At the front of a toy dinosaur's boot, this piece forms one side toe and half of the middle toe; its mirror image meets it in the foot's middle plane. From that plane (y outward) and the boot's front wall (x rearward, z up from the floor), the wall stands at x = 0 out to y = 8.85 and at x = 15 beyond that, is 1.8 mm thick and ends 1.6 mm above the floor (at the side toe its back leans with the draft, from x = 17.07 at y = 11.2 to x = 17.16 at y = 16.8); behind it lies the foot, whose tip is at x = 2.7 and which is 5.4 mm in half width at x = 8.7 and about 6.2 mm at x = 14. The toy weighs 5.4 N and may rock forward onto its toes, and 200,000 pieces are needed a year.

Two toes in one moulding need a link between them that doesn't lift the boot. A web, 1.5 mm thick, lies on the floor and passes under the boot's wall with 0.1 mm to spare. Its inner edge bends round the tip of the foot, about 0.4 mm clear of it at the closest.

The web runs on behind the wall and ends in an upstand, 1.3 mm thick and 4.5 mm high, with 0.1 to 0.2 mm of play. That is more than a glued joint gives, so the glue on the toes' flat backs carries the load when the toy rocks forward: 5.4 N on the middle toe's tip, 21 mm out, is 113 N·mm and strains the glue on this half's back with about 1 MPa, where cemented ABS bears several. The upstand is a second hold: it catches the wall if the glue gives way, but doesn't keep a loose piece from dropping out downward.

The toes reach 21 mm ahead of the wall, which lengthens the stance. They are 13.3 and 11 mm high, rounded in front, and hollow from below with 1.8 mm walls. The middle toe has no wall in the joint plane, where its other half closes it. ABS, injection moulded, opens straight up and down.

The part in CadQuery (millimetres):

```python
"""Toe cap right. X = 149.3 is the brief's x = 0, the boot's front wall at the middle toe; Y and Z are the brief's."""

import math
import cadquery as cq

DRAFT, SLIGHT = 1.0, 0.6  # on walls; on ribs, posts and holes
PLATE = 1.8  # wall of the armour
SINK = 1.5  # bodies run this far past the parting plane and are trimmed there
TALL = 34  # reaches through any half shell
SEAM, SEAM_DEPTH = 0.8, 0.35  # engraved panel lines and wrinkles


def section(x, low, high, wide, full, sink):
    """Half outline across X: low to high in Y and wide in Z. full: 2 is an ellipse, 4 is nearly square."""
    k = 8 / 3 * (2 ** (-1 / full) - 0.5)
    mid, half, rise = (low + high) / 2, (high - low) / 2, wide + sink
    lean = min(math.tan(math.radians(2 * DRAFT)) * rise, 0.1 * half)
    start, top, end = cq.Vector(x, low, -sink), cq.Vector(x, mid, wide), cq.Vector(x, high, -sink)
    tangents = [cq.Vector(0, 6 * lean, 6 * k * rise), cq.Vector(0, 6 * k * half, 0), cq.Vector(0, 6 * lean, -6 * k * rise)]
    arch = cq.Edge.makeSpline([start, top, end], tangents=tangents, parameters=[0, 0.5, 1], scale=False)
    return cq.Wire.assembleEdges([arch, cq.Edge.makeLine(end, start)])


def domed(row, depth):
    """Rows that close an end over depth."""
    x, low, high, wide, full = row
    mid, half = (low + high) / 2, (high - low) / 2
    return [(x + depth * (1 - math.sqrt(1 - f * f)), mid - half * f, mid + half * f, wide * f, full)
            for f in (0.1, 0.25, 0.4, 0.55, 0.7, 0.82, 0.92, 1)]


def evened(rows, count):
    """Rows at even steps on curves that pass through the given ones without overshooting."""
    steps = [math.hypot(b[0] - a[0], max(abs(v - u) for u, v in zip(a[1:4], b[1:4]))) for a, b in zip(rows, rows[1:])]
    rates = [[(v - u) / h for u, v in zip(a, b)] for a, b, h in zip(rows, rows[1:], steps)]
    slopes = [rates[0], *([2 * p * q / (p + q) if p * q > 0 else 0 for p, q in zip(a, b)] for a, b in zip(rates, rates[1:])), rates[-1]]
    out = []
    for i in range(count):
        s, k = i * sum(steps) / (count - 1), 0
        while k < len(steps) - 1 and s > steps[k]:
            s, k = s - steps[k], k + 1
        t, h = s / steps[k], steps[k]
        out.append([(1 + 2 * t) * (1 - t) ** 2 * a + t * (1 - t) ** 2 * h * p + t * t * (3 - 2 * t) * b + t * t * (t - 1) * h * q
                    for a, b, p, q in zip(rows[k], rows[k + 1], slopes[k], slopes[k + 1])])
    return out


def form(rows, depth, grow=0.0, count=16):
    """A sculpted half body, grown or shrunk all round, from a tip and a root row of (place, low, high, half width, fullness).

    depth: rounds the tip."""
    a, b = rows
    low, high, wide = (grow * math.hypot(1, (b[i] - a[i]) / (b[0] - a[0])) for i in (1, 2, 3))
    tip, root = ((x + dx, r[0] - low, r[1] + high, r[2] + wide, r[3])
                 for (x, *r), dx in ((a, -grow), (b, -0.1 * grow)))
    rows = evened(domed(tip, depth + grow) + [root], count)
    return cq.Workplane(obj=cq.Solid.makeLoft([section(*row, SINK - 0.17 * grow) for row in rows]))


def prism(points, z0=-3.0, z1=TALL, draft=DRAFT):
    """The outline at z0, narrowing by draft toward z1."""
    return cq.Workplane("XY", origin=(0, 0, z0)).polyline(points).close().extrude(z1 - z0, taper=draft)


def band(points, width):
    """The outline of a strip along a line of points."""
    spots, left, right = [cq.Vector(*p) for p in points], [], []
    for k, p in enumerate(spots):
        u = (p - spots[k - 1] if k else spots[1] - p).normalized()
        v = (spots[k + 1] - p).normalized() if k + 1 < len(spots) else u
        side = cq.Vector(-u.y - v.y, u.x + v.x) * (width / 2 / (1 + u.dot(v)))
        left.append(((p + side).x, (p + side).y))
        right.append(((p - side).x, (p - side).y))
    return left + right[::-1]


def box(x0, x1, y0, y1):
    return [(x0, y0), (x1, y0), (x1, y1), (x0, y1)]


def engraving(toe, lines):
    """Seams along lines, cut SEAM_DEPTH into the form."""
    stamps = cq.Workplane()
    for line in lines:
        stamps = stamps.add(prism(band(line, SEAM), draft=0))
    return stamps.combine().cut(form(*toe, -SEAM_DEPTH))


TOE_WEB = 1.5
MIDDLE_TOE_ROOT, SIDE_TOE_ROOT = 149.3, 164.3
TOE_HOOK = SIDE_TOE_ROOT + PLATE + 0.45  # a toe cap's upstand lies behind the boot's front wall, from here
MIDDLE_TOE = [(128, -8.4, 8.4, 13.3, 2.3), (152, -8.6, 8.6, 13.3, 2.3)], 18
SIDE_TOE = [(141, 9.2, 21, 11, 2.3), (167, 9.1, 20.9, 11, 2.3)], 14
TOE_WEB_OUTLINE = [(146.5, 0.1), (151.5, 0.1), (151.5, 2.5), (154.5, 5.1), (SIDE_TOE_ROOT - 1, 6.9), (SIDE_TOE_ROOT - 1, 11.5), (149.5, 11.5), (146.5, 6)]

toes_outline = prism(box(120, MIDDLE_TOE_ROOT, 0, 30), -2, TALL, SLIGHT).union(
    prism(box(120, SIDE_TOE_ROOT, 8.85, 30), -2, TALL, SLIGHT)
)

toes_skin = (
    form(*SIDE_TOE)
    .union(form(*MIDDLE_TOE))
    .cut(engraving(SIDE_TOE, [[(x + 3, 9.5), (x, 16), (x + 3, 24)] for x in (145.5, 151.5)] + [[(157.5, 9.5), (157.5, 23)]]
                   + [[(158.7, y), (163.3, y)] for y in (13, 17)]))
    .cut(engraving(MIDDLE_TOE, [[(x - 0.3, -1), (x + 3, 8.7)] for x in (132, 137.5)] + [[(140.5, 3.5), (148.3, 3.5)]]))
    .intersect(toes_outline)
    .union(prism(TOE_WEB_OUTLINE, -1, TOE_WEB, 0))
    .union(prism(box(SIDE_TOE_ROOT - 1.5, TOE_HOOK + 1.4, 11, 17), -1, TOE_WEB, 0))
    .union(prism(box(TOE_HOOK, TOE_HOOK + 1.3, 11.2, 16.8), 1, TOE_WEB + 3, SLIGHT))
)

side_room = form(*SIDE_TOE, -PLATE).intersect(prism(box(120, SIDE_TOE_ROOT - PLATE, 0, 30)))
middle_room = form(*MIDDLE_TOE, -PLATE).intersect(prism(box(120, MIDDLE_TOE_ROOT - PLATE, -15, 15)))

# Skin less room, trimmed at the parting plane.
result = (
    toes_skin
    .cut(side_room)
    .cut(middle_room)
    .intersect(prism(box(110, 180, -20, 40), 0, TALL, 0))
)
```
